Keep dripping water out of the joint between a camera head and the plate that it stands on.

- Datum: the head's axis, on the plate.
- Plate: flat painted aluminium with a 146 mm opening.
- Head: a printed nylon foot whose rim runs from 178 to 190 mm across. Round each screw it widens inward to a boss 22 mm across, level with the rim.
- Four stops, 9 mm across and 2 mm high, stand under the foot round its screws, 88 mm from the axis at 45 degrees. They rest on the plate, so the joint is always 2 mm high.
- The foot may be uneven by a few tenths of a millimetre.
- The seal must stay in place while the head is lowered on, and when it is taken off for service.
- Indoors, 5 to 30 °C. 60 a year.

The stops fix the gap, so the seal only has to fill it. Soft closed-cell foam 3 mm thick is squeezed by a third to 2 mm, which follows an uneven foot and takes little of the screws' force. Open-cell foam would soak the water through.

It is cut by laser from self-adhesive sheet. A cutting die would hardly pay for 60 pieces. The adhesive side goes on the plate, so the ring stays put when the head is lifted.

The outside is 190 mm, flush with the foot. The inside is 150 mm, 2 mm clear of the plate's opening all round, so no foam hangs into it. The rim squeezes the outer 6 mm, and the bosses squeeze the foam round the stops; the rest of the 20 mm width gives the ring body and a surface to stick by.

Holes of 9.5 mm clear the stops. They leave 2.25 mm of foam outside them, which is the narrowest part of the seal but unbroken.

The model, in build123d:

```python
"""Head seal."""

from math import cos, radians, sin
from build123d import *

BASE_D = 190
BASE_SCREW_R = 88
BASE_SEAL_T, BASE_STOP_D, NECK_WAY_D = 3, 9, 146  # a stop round each screw leaves the gasket squeezed by a third
HERE = Location()


def spots(place, points):
    return [place * Pos(*p) for p in points]


def circle_of(pcd, count=4, start=45):
    return [(pcd / 2 * cos(radians(start + k * 360 / count)), pcd / 2 * sin(radians(start + k * 360 / count))) for k in range(count)]


def xy(seats):
    return [(s.position.X, s.position.Y) for s in seats]


def level(z):
    return Pos(0, 0, z)


BASE_SCREWS = spots(level(14), circle_of(2 * BASE_SCREW_R))
ADD = Mode.ADD
CUT = Mode.SUBTRACT
HANGING, STANDING = (Align.CENTER, Align.CENTER, Align.MAX), (Align.CENTER, Align.CENTER, Align.MIN)


def boss(places, d, height, start=0, mode=ADD):
    with Locations(*[p * level(start) for p in places]):
        Cylinder(d / 2, abs(height), align=STANDING if height > 0 else HANGING, mode=mode)


def holes(places, d, depth, start=0):
    boss(places, d, -depth, start, CUT)


def pierce(points, d, thickness):
    """Holes through a plate that lies on z = 0."""
    holes(spots(level(thickness), points), d, thickness)


with BuildPart() as seal:
    boss([HERE], BASE_D, BASE_SEAL_T)
    pierce([(0, 0)], NECK_WAY_D + 4, BASE_SEAL_T)
    pierce(xy(BASE_SCREWS), BASE_STOP_D + 0.5, BASE_SEAL_T)

result = seal.part
```
